An air-powered sack clamp has an emergency stop valve just behind its control plate, with the button upward, where the operator's palm can hit it. This piece carries the valve.

- Valve: an M22 × 1.5 neck pointing up, clamped by a nut 26 across flats. Below the neck its body is 22 wide and 30 front to back.
- Button: 40 diameter, above the nut. Even pressed, its underside stays 5 above the control plate's top edge, so its rim may reach over the plate.
- Control plate: upright 3 mm sheet in front of the valve, to which this piece is joined for good near the top edge.
- The valve should sit as close behind the plate as its body allows.
- A hard slap on the button counts as 300 N downward.
- Nothing should stick out past the button to catch a sleeve.

Quantity: 300 a year.

The piece is a small shelf, loaded by a slap on the button. I cut it by laser from 3 mm S235 sheet, the plate's own thickness, so the two weld evenly.

The valve's body reaches 15 forward of its axis. I put the straight welded edge 19 from the axis, which leaves 4 between body and plate. A slap of 300 N then bends the shelf at the weld with 300 × 19 = 5.7 N m. Over the full 40 width that is 95 MPa, so no rib or fold is needed.

From the weld two straight sides run back to a half round of 20 radius about the valve. That is the size of the button above, so nothing sticks out past it at the sides or the back. The 22.5 hole passes the M22 neck, and the nut has flat metal all round to sit on.

The part in CadQuery (millimetres):

```python
"""Stop bracket. About the stop valve; its edge toward -Y is welded to the control plate."""

import cadquery as cq

PANEL_T = 3
PANEL_HOLE = 22.5
STOP_BRACKET_R, STOP_BRACKET_L = 20, 19  # carries the stop button at the plate's top edge, under the palm just behind the handle

result = (
    cq.Workplane("XY")
    .moveTo(-STOP_BRACKET_R, -STOP_BRACKET_L)
    .lineTo(STOP_BRACKET_R, -STOP_BRACKET_L)
    .lineTo(STOP_BRACKET_R, 0)
    .threePointArc((0, STOP_BRACKET_R), (-STOP_BRACKET_R, 0))
    .close()
    .extrude(PANEL_T)
    .faces(">Z")
    .workplane(origin=(0, 0, 0))
    .hole(PANEL_HOLE)
)
```
